- Joins a front and a rear leg of a welded stand under a floating table, one beam at each side. It also carries the valves that level the table.
- The legs' facing sides are 476 mm apart and 100 mm wide.
- The legs carry the table's weight, at most 1 kN each, down their own length. The beam has to keep them from swaying to front and rear.
- Levelling valves of 0.16 kg stand on the beam's outer side, 215 mm to front and rear of its middle. Each has two M6 threads, 13 mm deep, one 24 mm above the beam's centreline and one 24 mm below. The right beam carries two valves, the left one only the rear valve.
- The valves are 20 mm deep and must not stick out past the legs' outer faces.
- Indoors, in a cleanroom.
- 80 a year.

Sway bends this beam in its upright plane, so I use rectangular steel tube of 50 x 100 x 3 mm with the long side vertical. That way it is about three times as stiff as lying flat. It is sawn to 476 mm and welded between the legs. At 50 mm wide it leaves half the leg's face free, enough for the 20 mm valves.

A screw that clamps a valve across a hollow tube would squeeze the walls together. The 6.6 mm holes therefore pass both walls, but the outer wall is opened to 10.5 mm. A 10 mm spacer tube goes in there and stands on the inside of the far wall, so the clamping force runs through the spacer.

Both beams get all four pairs of wall holes, at ±215 and ±24 mm. The left one leaves two pairs unused, but one piece serves both sides. The holes also let hot air out during welding. Powder coating follows on the finished frame.

CAD program (CadQuery, mm):

```python
"""Upper beam, drawn standing on end about its middle: z runs along it from leg to leg, y is upright in the stand, and +x is the outer side, where the valves sit."""

import cadquery as cq

CLEARANCE = {2.5: 2.9, 3: 3.4, 4: 4.5, 5: 5.5, 6: 6.6, 8: 9}
LEG_D = 80
LEG_PITCH_Y = 556
BEAM_W = 50
BEAM_H = 100
BEAM_WALL = 3
VALVE_PITCH, VALVE_HOLES, VALVE_SPACER_HOLE = 430, 48, 10.5


def box_tube(width, depth, wall, length):
    outer = cq.Workplane("XY").box(width, depth, length).edges("|Z").fillet(2 * wall)
    inner = (
        cq.Workplane("XY")
        .box(width - 2 * wall, depth - 2 * wall, length)
        .edges("|Z")
        .fillet(wall)
    )
    return outer.cut(inner)


beam = (
    box_tube(BEAM_W, BEAM_H, BEAM_WALL, LEG_PITCH_Y - LEG_D)
    .copyWorkplane(cq.Workplane("YZ", origin=(BEAM_W / 2, 0, 0)))
    .rarray(VALVE_HOLES, VALVE_PITCH, 2, 2)
    .hole(CLEARANCE[6], BEAM_W)
    .rarray(VALVE_HOLES, VALVE_PITCH, 2, 2)
    .hole(VALVE_SPACER_HOLE, BEAM_WALL)
)

result = beam
```
